The drone's 10 litre spray tank is a closed polyethylene shell, 3 mm thick. Two openings need threaded necks, one for filling and one at the bottom for the outlet. That makes 400 necks a year.

Count from the tank's outer face. The holes are cut to 48 mm. The screw caps have a 54 mm internal thread of 3 mm pitch and are 14 mm deep. Under each cap lies a strainer with a soft rim, 2 mm thick and nearly 54 mm across, which has to seal against the neck's end. At the filler, the strainer's basket is 42 mm in diameter and hangs down through the neck.

The joint to the tank must stay tight for years against crop chemicals, sloshing and caps done up by hand with force. Nothing may loosen into the liquid.

A joint that stays tight in polyethylene is a weld, and that needs the same plastic on both sides. So the neck is HDPE, turned from rod as a round part that can be spun against the tank until the faces melt together.

A spigot 48 mm across and 3 long fills the hole through the wall. Above it a shoulder widens to 54 mm, and this 3 mm ring lies on the tank's outer face, giving the weld a flat area as well as the hole's rim.

The bore is 43 mm, which lets the 42 mm basket through. The neck stands 17 mm high and is threaded over its outer 14 mm. With the 2 mm seal in place the cap covers 12 mm, so it tightens on the seal before it can touch the tank. Some 3.7 mm of wall remains under the thread. A 1.8 mm chamfer starts the cap, and the flat end inside it is the sealing face.

CAD program (CadQuery, mm):

```python
"""Tank neck. Spin-welded into the tank's wall, whose outside is z = 0."""

import cadquery as cq

TANK_WALL = 3
NECK_D = 54
NECK_L = 17
NECK_CHAMFER = 1.8
NECK_SPIGOT_D = 48
NECK_BORE = 43

neck = (
    cq.Workplane("XY")
    .circle(NECK_D / 2)
    .extrude(NECK_L)
    .faces(">Z")
    .edges()
    .chamfer(NECK_CHAMFER)
    .faces("<Z")
    .workplane()
    .circle(NECK_SPIGOT_D / 2)
    .extrude(TANK_WALL)
    .faces("<Z")
    .workplane()
    .hole(NECK_BORE)
)

result = neck
```
